Above the removable service panel in an oven's right side, a rail closes the cabinet up to the roof. The panel's catches and the roof's brackets hold on to it. Depths are from the cabinet's front, heights from the room floor, "inside" from the cabinet's right face.

- Spans between two posts, from depth 115 to 855.
- Service panel: top edge at height 1273, 18 mm deep, flush with the right face. It weighs 85 N and stands on its foot.
- Roof underside: height 1299.
- Two catches at depths 285 and 685: their pawls are 12 mm wide, reach up to height 1270 and close against a plane 20 mm inside.
- Two roof brackets with 3.3 mm holes for 4.2 mm sheet screws at depths 165 and 805, height 1255, lie against the same plane from within. Their screws must be hidden when the panel is shut. The roof weighs 9 kg.
- Room air, 5 to 40 °C.
- 150 a year.

The rail has to be outer skin at the top and a catch for the pawls 20 mm further in. A Z-shaped fold in 1.5 mm DC01 does both. An upstand, flush with the cabinet's side, rises from 1275 to the roof. A shelf leads inward, 2 mm above the service panel. From its inner edge a lip hangs 10 mm down.

The pawls reach 5 mm above the lip's lower edge and close behind it, which keeps the panel upright. The panel's weight stands on its foot, so the lip carries little.

The roof brackets lie lower than the lip. Making the whole lip 30 deep would narrow the service opening along its full length, so only two tabs, 30 mm wide, reach down to 1245. Each has a 5 mm hole. The screws go in through the service opening, and the shut panel covers them.

Laser and press brake make the rail, 740 long; it is powder coated after welding.

The part in CadQuery (millimetres):

```python
"""Panel head. x = 0 is the cabinet's left side (its right face is at WIDTH), y = 0 its front, z = 0 the room floor."""

import cadquery as cq

T = 1.5  # sheets that carry
COVER_T = 1
CLEAR = {4: 4.5, 4.2: 5, 5: 5.5, 6: 6.6, 8: 9}
WIDTH, DEPTH, HEIGHT = 1118, 880, 1200
STEP = 90  # the front post stands so far behind the cabinet's front
Z0 = 100  # height of the casters
Z1 = Z0 + HEIGHT
WALL_Z = (Z0 + T, Z1 - COVER_T)
COLUMN_Y = (STEP + DEPTH) / 2
CLEAT_W = 30
CLEAT_END = 10
CLEAT_Z = 1255
CLEAT_Y = [COLUMN_Y + 320 * k for k in (-1, 0, 1)]
PANEL_MARGIN = 25
REVEAL = 20
JAMBS = (STEP + PANEL_MARGIN, DEPTH - PANEL_MARGIN)
HEAD_Z = Z1 - PANEL_MARGIN
HEAD_LIP = 10  # the catches' pawls go behind it

lip = WIDTH - REVEAL + T
head = (
    cq.Workplane("XZ", origin=(0, JAMBS[1], 0))
    .polyline(
        [
            (lip, HEAD_Z - HEAD_LIP),
            (lip, HEAD_Z),
            (WIDTH, HEAD_Z),
            (WIDTH, WALL_Z[1]),
            (WIDTH - T, WALL_Z[1]),
            (WIDTH - T, HEAD_Z + T),
            (lip - T, HEAD_Z + T),
            (lip - T, HEAD_Z - HEAD_LIP),
        ]
    )
    .close()
    .extrude(JAMBS[1] - JAMBS[0])
)

# the bends: inner radius T, outer radius 2 T
for x, z, radius in [
    (lip, HEAD_Z, T),
    (lip - T, HEAD_Z + T, 2 * T),
    (WIDTH - T, HEAD_Z + T, T),
    (WIDTH, HEAD_Z, 2 * T),
]:
    corner = cq.selectors.NearestToPointSelector((x, sum(JAMBS) / 2, z))
    head = head.edges(corner).fillet(radius)

# tabs for the roof's cleats
cleats = [(y, CLEAT_Z) for y in CLEAT_Y[::2]]
tabs = (
    cq.Workplane("YZ", origin=(lip - T, 0, 0))
    .pushPoints(cleats)
    .rect(CLEAT_W, 2 * CLEAT_END)
    .extrude(T)
)
holes = (
    cq.Workplane("YZ", origin=(lip - T, 0, 0))
    .pushPoints(cleats)
    .circle(CLEAR[4.2] / 2)
    .extrude(T)
)

result = head.union(tabs).cut(holes)
```
